This front half of a 250 A breaker's case must vent the arc of a 25 kA fault; 2,000 are needed a year. From the breaker's middle and back (x across, y toward the line end), it meets a 105 x 165 mm base at z 38, with screw pilots at (±48.5, ±58) and (±17.5, 46) and the 7 mm heads of M4 fixing screws to reach at (±17.5, ±63), and closes the bearings of a 6 mm trip bar (y -35, z 38) and a 13 mm crossbar (y -11.5, z 21), which it must stop 18° open. Each pole (x 0, ±35) has terminal bolts at y ±72 to leave open, a 6 mm contact arm, arc plates at y 35 to 53 and a setting screw to reach at z 52 from the load end; a 12.5 x 10 mm knob swings ±18.5° about y 0, z 25.5, over a 39.2 mm radius shutter, and a trip button works at (42, -14).

A thermoplastic could melt beside the arc, so the cover is compression moulded in BMC, a thermoset that also insulates the poles from each other.

Each pole gets its own 24 mm wide chamber, widened to 36 mm round the mechanism in the middle. A baffle at y 29 to 34.5 parts the arc plates from the mechanism. Its slot for the contact arm measures about 200 mm² even with no arm in it. The line end has three vents of 3.8 x 25 mm in each pole, or 285 mm² a pole, so most of the gas has an easier way out than back through the slot.

Walls across the two outer chambers meet the crossbar square when it stands 18° open. Two tongues reach down to 0.1 mm above its shaft and keep it in its open-topped bearings.

Three 2.5 mm ports in the load end let each pole be set with the cover screwed down. One slide in the mould forms the vents and another the ports.

The model, in CadQuery:

```python
"""Main breaker cover."""

import cadquery as cq
from math import acos, atan2, copysign, cos, degrees, radians, sin, tan

SIDES = (-1, 1)
QUARTERS = [(sx, sy) for sy in SIDES for sx in SIDES]
PHASE_PITCH = 35
PHASES = (-PHASE_PITCH, 0, PHASE_PITCH)
INSULATOR_H = 25
MAIN_W, MAIN_L, MAIN_H, MAIN_SPLIT, MAIN_FACE_L = 105, 165, 60, 38, 123
MAIN_FIX_X = 17.5
MAIN_FIX_Y = 63
PAD_Z = INSULATOR_H  # the terminal pads lie level with the tops of the insulators that carry the busbars
PLATEAU_Z, PANEL_Z, SURROUND_Z = 61, 65.5, 67  # the three steps of its face
PLATEAU, PANEL, SURROUND = (-51, 51, -50, 52), (-50, 50, -21, 22), (-12, 12, -20.5, 21.5)
LABEL_FIELD, LABEL_D = (-48, -37, -38, -28), 0.3
BARRIER_W = 4
BARRIER_D = 7
SCREW_WELL = 8
COVER_HOLE = 3.6
SOCKETS, SOCKET_D = [(MAIN_FIX_X, 71), (PHASE_PITCH, 58)], 2.5
CORNER_X = 48.5
CORNER_Y = 58
CORNER_SCREWS = [(sx * CORNER_X, sy * CORNER_Y) for sx in SIDES for sy in SIDES]
DEEP_SCREWS = [(s * MAIN_FIX_X, 46) for s in SIDES]
CORNER_SEAT = 57.5
DEEP_SEAT = 50
CORNER_SEAT_Y = (54.9, 61.8)  # the seat opens into the terminal bay
BUTTON_X = 42
BUTTON_Y = -14
BUTTON_L = 8
BUTTON_W = 4
KNOB_W = 12.5
KNOB_T = 10
KNOB_DRAFT = 2
DRAFT = 0.6
MAIN_FLOOR = 5
MAIN_ROOF = 57.5
CHAMBER_W = 24
MECH_BAY_W, MECH_BAY_Y, MECH_ROOF = 36, -40, 58.8
ARC_WALL = (21.8, 24.5)
STOP_WALL = (9, 14)
BAFFLE, BAFFLE_SLOT_W, BAFFLE_CROWN, BAFFLE_PLAY = (29, 34.5), 6.8, 48.6, 0.3
STRAP_W = 18
LINE_STRAP_T = 3
COVER_END, ARC_VENT_PITCH, ARC_VENT_W, ARC_VENT_Z = 7.5, 5.5, 3.8, (27, 52)
LINE_RISER = 59
LOAD_RISER = -51.5
RUNNER_Z = 20
CONTACT_Y = 40
CROSSBAR_D = 13
CARRIER_TOP = 3.5
CROSSBAR = cq.Vector(-11.5, 21)
HIP = cq.Vector(0, 45)
LEVER = cq.Vector(0, 25.5)
TRIP_BAR = cq.Vector(-35, MAIN_SPLIT)
UPPER_LINK_L = 14
LOWER_LINK_L = 14
UPPER_LEAN = 17
LOWER_LEAN = 16
MAIN_LEAN = 18.5
KNOB_SEAT = 36.5
SHIELD_R = 38
SHIELD_W = 20
SHIELD_PLAY = 0.2
CAP_W = 33
SHUTTER_T = 1
SHUTTER_RIB_W = 12
SHUTTER_RIB_T = 1.6
SHUTTER_RIB_Z = 50.5
SHUTTER_R = SHIELD_R + SHIELD_PLAY + SHUTTER_T
TRIP_BAR_D = 6
TRIP_SCREW_Z = 52
PORT_D, PORT_NICHE_W, PORT_NICHE_D = 2.5, 12, 3
GRID_W = 21
CHEEK_TOP = 50


def polar(r, angle):
    return cq.Vector(r * cos(radians(angle)), r * sin(radians(angle)))


def heading(v):
    return degrees(atan2(v.y, v.x))


def elbow(a, ra, b, rb, side):
    """The joint of two links, ra long from a and rb long from b, left (1) or right (-1) of the line from a to b."""
    d = (b - a).Length
    return a + polar(ra, heading(b - a) + side * degrees(acos((ra * ra + d * d - rb * rb) / (2 * ra * d))))


def drafted(x0, x1, y0, y1, z0, z1, angle=DRAFT, r=0, xs=(0,)):
    """An oblong at z0, extruded to z1 so that its walls lean in by the draft angle; repeated at each shift in xs."""
    sketch = cq.Sketch().rect(abs(x1 - x0), abs(y1 - y0))
    if r:
        sketch = sketch.vertices().fillet(r)
    plane = cq.Plane((0, (y0 + y1) / 2, z0), (1, 0, 0), (0, 0, copysign(1, z1 - z0)))
    return (
        cq.Workplane(plane)
        .pushPoints([((x0 + x1) / 2 + x, 0) for x in xs])
        .placeSketch(sketch)
        .extrude(abs(z1 - z0), taper=angle)
    )


def drafted_holes(points, d, z0, z1):
    """Round holes, d wide at z0, narrowing down to z1."""
    h = z0 - z1
    cone = cq.Solid.makeCone(d / 2, d / 2 - h * tan(radians(DRAFT)), h, cq.Vector(0, 0, 0), cq.Vector(0, 0, -1))
    return cq.Workplane("XY", origin=(0, 0, z0)).pushPoints(points).eachpoint(lambda loc: cone.moved(loc))


def about_lever(r):
    """The round on which the handle's shield and its shutter run."""
    return cq.Workplane("YZ", origin=(0, LEVER.x, LEVER.y)).circle(r).extrude(PHASE_PITCH, both=True)


KNEE, KNEE_OFF = (HIP + polar(UPPER_LINK_L, s * UPPER_LEAN - 90) for s in (1, -1))
ARM_PIN = KNEE + polar(LOWER_LINK_L, LOWER_LEAN - 90)
ARM_PIN_OFF = elbow(CROSSBAR, (ARM_PIN - CROSSBAR).Length, KNEE_OFF, LOWER_LINK_L, -1)
MAIN_OPENING = heading(ARM_PIN_OFF - CROSSBAR) - heading(ARM_PIN - CROSSBAR)

half, end = CHAMBER_W / 2, MAIN_FACE_L / 2
flank = LEVER + polar(KNOB_T / 2, -MAIN_LEAN) + polar(KNOB_SEAT, 90 - MAIN_LEAN)
slot = [(flank.x + (z - flank.y) * tan(radians(MAIN_LEAN - KNOB_DRAFT)), z) for z in (MAIN_ROOF, SURROUND_Z)]  # the slot's load end stops the handle at a reset
opened = cq.Plane((0, CROSSBAR.x, CROSSBAR.y), (1, 0, 0), (0, -sin(radians(MAIN_OPENING)), cos(radians(MAIN_OPENING))))
tongue, between_cheeks = STRAP_W / 2 + 0.3, GRID_W / 2 - 0.1

cover = (
    drafted(-MAIN_W / 2, MAIN_W / 2, -MAIN_L / 2, MAIN_L / 2, MAIN_SPLIT, MAIN_H, r=1.5)
    .union(drafted(*PLATEAU, MAIN_H, PLATEAU_Z, 5, 1))
    .union(drafted(*PANEL, MAIN_H, PANEL_Z, 3, 1))
    .union(drafted(*SURROUND, PANEL_Z, SURROUND_Z, 5, 1))
    .cut(drafted(*LABEL_FIELD, PLATEAU_Z, PLATEAU_Z - LABEL_D, 5, 1))  # the recess for the rating label
)

# three chambers, hollows under the raised panel, and room for the shutter and the handle's cap
cover = cover.cut(drafted(-half, half, COVER_END - end, end - COVER_END, MAIN_SPLIT, MAIN_ROOF, xs=PHASES))
# the middle chamber is wider round the mechanism; its walls shut in the frame's pins
cover = cover.cut(drafted(-MECH_BAY_W / 2, MECH_BAY_W / 2, MECH_BAY_Y, ARC_WALL[0], MAIN_SPLIT, MECH_ROOF))
for s in SIDES:
    cover = cover.cut(drafted(s * 25, s * 45, -7, STOP_WALL[0] - 1, MAIN_ROOF, MAIN_ROOF + PANEL_Z - MAIN_H, 2, 1))
for r, x in ((SHUTTER_R + SHIELD_PLAY, SHIELD_W / 2 + 0.6), (SHIELD_R + 2 * SHIELD_PLAY, CAP_W / 2 + 0.8)):
    cover = cover.cut(about_lever(r).intersect(drafted(-x, x, -30, 30, MAIN_ROOF, MAIN_ROOF + 10, 2)))

# open terminal bays, barrier grooves, wells of the fixing screws, the handle's slot
for s in SIDES:
    cover = cover.cut(drafted(-half - 0.2, half + 0.2, s * (end - 0.2), s * MAIN_L, MAIN_H, MAIN_SPLIT, xs=PHASES))
    cover = cover.cut(
        drafted(-BARRIER_W / 2, BARRIER_W / 2, s * (MAIN_L / 2 - BARRIER_D), s * (MAIN_L / 2 + 2), MAIN_H, MAIN_SPLIT, xs=(-MAIN_FIX_X, MAIN_FIX_X))
    )
cover = cover.cut(drafted_holes([(sx * MAIN_FIX_X, sy * MAIN_FIX_Y) for sx, sy in QUARTERS], SCREW_WELL, MAIN_H, MAIN_SPLIT))
handle_slot = (
    cq.Workplane("YZ")
    .polyline([(-y, z) for y, z in slot[::-1]] + [(y + 0.6, z) for y, z in slot])
    .close()
    .extrude(half, both=True)
    .intersect(drafted(-KNOB_W / 2 - 0.7, KNOB_W / 2 + 0.7, -30, 30, SURROUND_Z, MAIN_ROOF, 2))
)
cover = cover.cut(handle_slot)

# walls across the outer chambers stop the opening crossbar square on its carriers
below_crossbar = (
    cq.Workplane(opened)
    .workplane(offset=CARRIER_TOP)
    .center(0, MAIN_L / 2)
    .rect(2 * MAIN_W, MAIN_L)
    .extrude(-MAIN_H)
)
stop_walls = (
    drafted(-half - 1, half + 1, *STOP_WALL, MAIN_ROOF, MAIN_SPLIT, xs=PHASES[::2])
    .union(drafted(-tongue, tongue, *STOP_WALL, MAIN_ROOF, CROSSBAR.y, xs=PHASES[::2]))
    .cut(below_crossbar)
)
cover = cover.union(stop_walls)

# a baffle across each arc chamber, from the roof down to the line strap and slotted for the contact arm, turns the gas toward the vents
slot_foot = BAFFLE_SLOT_W / 2 + (BAFFLE_CROWN - RUNNER_Z) * tan(radians(DRAFT))
baffles = (
    drafted(-half - 1, half + 1, *BAFFLE, MAIN_ROOF, CHEEK_TOP + BAFFLE_PLAY, xs=PHASES)
    .union(drafted(-between_cheeks, between_cheeks, *BAFFLE, MAIN_ROOF, RUNNER_Z + BAFFLE_PLAY, xs=PHASES))
    .cut(drafted(-slot_foot, slot_foot, 0, CONTACT_Y, RUNNER_Z, BAFFLE_CROWN, xs=PHASES))
)
cover = cover.union(baffles)

# the shutter runs between the middle baffle and this rib
cover = cover.union(
    drafted(-SHUTTER_RIB_W / 2, SHUTTER_RIB_W / 2, -BAFFLE[0] - SHUTTER_RIB_T, -BAFFLE[0], MECH_ROOF, SHUTTER_RIB_Z)
)

# niches for the setting screws, and their ports
cover = cover.cut(
    drafted(-PORT_NICHE_W / 2, PORT_NICHE_W / 2, COVER_END - PORT_NICHE_D - end, LOAD_RISER, MAIN_SPLIT, MAIN_ROOF - 1, r=1, xs=PHASES)
)
# a key reaches each pole's setting screw through the cover's load end; the ports are stopped with sealing varnish afterward
setting_ports = (
    cq.Workplane("XZ")
    .workplane(offset=end - COVER_END + PORT_NICHE_D - 1)
    .pushPoints([(x, TRIP_SCREW_Z) for x in PHASES])
    .circle(PORT_D / 2)
    .extrude(COVER_END)
)
cover = cover.cut(setting_ports)

# tongues shut the chambers, shield the line straps' risers from the arc and keep the crossbar in its bearings
cover = cover.union(drafted(-tongue, tongue, 2.9 - end, 0.1 - end, MAIN_SPLIT, PAD_Z + 0.5, xs=PHASES))
cover = cover.union(
    drafted(-tongue, tongue, end - COVER_END + 0.2, LINE_RISER - LINE_STRAP_T / 2 - 0.5, MAIN_SPLIT, MAIN_FLOOR + 2 * LINE_STRAP_T, xs=PHASES)
)
for s in SIDES:
    cover = cover.union(
        drafted(s * (MECH_BAY_W / 2 + 0.3), s * (PHASE_PITCH - half - 0.3), CROSSBAR.x - CROSSBAR_D / 2, CROSSBAR.x + CROSSBAR_D / 2,
                MAIN_SPLIT, CROSSBAR.y + CROSSBAR_D / 2 + 0.1)
    )
arc_vents = (
    cq.Workplane("XZ", origin=(0, end - COVER_END - 1, sum(ARC_VENT_Z) / 2))
    .pushPoints([(x + k * ARC_VENT_PITCH, 0) for x in PHASES for k in (-1, 0, 1)])
    .placeSketch(cq.Sketch().rect(ARC_VENT_W, ARC_VENT_Z[1] - ARC_VENT_Z[0]).vertices().fillet(1))
    .extrude(-COVER_END - 2)
)
cover = cover.cut(arc_vents)
cover = cover.cut(
    cq.Workplane("YZ").center(TRIP_BAR.x, TRIP_BAR.y).circle((TRIP_BAR_D + 0.2) / 2).extrude(PHASE_PITCH, both=True)
)

# seats of the cover's screws, the trip button's bore, and sockets for terminal shields
cover = cover.cut(drafted_holes(DEEP_SCREWS, SCREW_WELL, PLATEAU_Z, DEEP_SEAT))
for x, y in CORNER_SCREWS:
    cover = cover.cut(
        drafted(x - copysign(3.3, x), copysign(MAIN_W, x), *[copysign(v, y) for v in CORNER_SEAT_Y], MAIN_H, CORNER_SEAT, 3)
    )
bore_l, bore_w, bore_h = BUTTON_L + 0.4, BUTTON_W + 0.4, PANEL_Z - MAIN_ROOF
lean = 2 * bore_h * tan(radians(DRAFT))
button_bore = (
    cq.Workplane("XY", origin=(BUTTON_X, BUTTON_Y, MAIN_ROOF))
    .slot2D(bore_l, bore_w)
    .workplane(offset=bore_h)
    .slot2D(bore_l - lean, bore_w - lean)
    .loft(ruled=True)
)
cover = cover.cut(button_bore)
cover = cover.cut(drafted_holes(CORNER_SCREWS + DEEP_SCREWS, COVER_HOLE, MAIN_H, MAIN_SPLIT))
sockets = (
    cq.Workplane("XY", origin=(0, 0, MAIN_H))
    .pushPoints([(sx * x, sy * y) for sx, sy in QUARTERS for x, y in SOCKETS])
    .circle(SOCKET_D / 2)
    .extrude(-2)
)
cover = cover.cut(sockets)

result = cover
```
